A coil turnstile for a slitting line has two heavy arms, each an open-topped channel that sticks out from the slewing head. This part joins an arm's two side walls along the bottom. Radii run from the slewing axis, heights from the hall floor.

- The walls are 32 thick and 176 apart inside. Their top edges are at 990. Their lower edges rise from 735 at radius 680, the arm's foot, to 752 at radius 2,010.
- A cross web closes the channel at the foot. Its outer face is at radius 665.
- Two cross spacers stand on the part, at radii 1,300 to 1,330 and 1,940 to 1,970.
- A crane hook uses the channel above height 850.
- The worst load is 66.7 kN on the walls' top edges, centred at radius 1,680.
- Coils of 610 bore are threaded over the arm from its tip and must not catch underneath.
- 20 a year, for a dirty hall.

The hook needs the channel open from above, so the walls can only be joined low down. There the floor also works as the arm's compression flange.

At the foot the moment is 66.7 kN × 1.0 m = 67 kN m. The walls alone have 88 × 10⁶ mm⁴ and would see 97 N/mm² at their top edges. A floor 50 thick raises that to 176 × 10⁶ and brings the stress down to 65. It is S355 plate, flame cut to 1,335 × 176 and welded in.

Its top lies at 765, which is 85 below the hook's room. Its underside lies at 715. Outside the rounded foot that is 20 to 36 below the walls' edges, and the step gives the long fillet welds a ledge.

The last 70 mm of the underside is milled up by 35. That brings the nose to within 2 mm of the walls' edges, so a coil arriving from the tip meets no square step. The floor ends at radius 2,000, 30 past the outer spacer.

CAD program (OpenSCAD, mm):

```openscad
// Arm floor. x runs outward from its inner end, at radius 665; z runs up from its underside, at height 715.

$fn = 96;

ARM_W = 240;
SIDE_T = 32;
CHANNEL = ARM_W - 2 * SIDE_T;
FOOT_WEB_R = 635;
WEB_T = 30;
FLOOR_R = FOOT_WEB_R + WEB_T;
FLOOR_TIP = 2000;
FLOOR_T = 50;
FLOOR_UNDERCUT = 70;
FLOOR_NOSE_H = 15;
length = FLOOR_TIP - FLOOR_R;
width = CHANNEL;
thickness = FLOOR_T;
undercut = FLOOR_UNDERCUT;

module floor_plate() {
    rotate([90, 0, 0])
        linear_extrude(height = width, center = true)
            polygon([
                [0, 0],
                [length - undercut, 0],
                [length, thickness - FLOOR_NOSE_H],
                [length, thickness],
                [0, thickness]
            ]);
}

floor_plate();
```
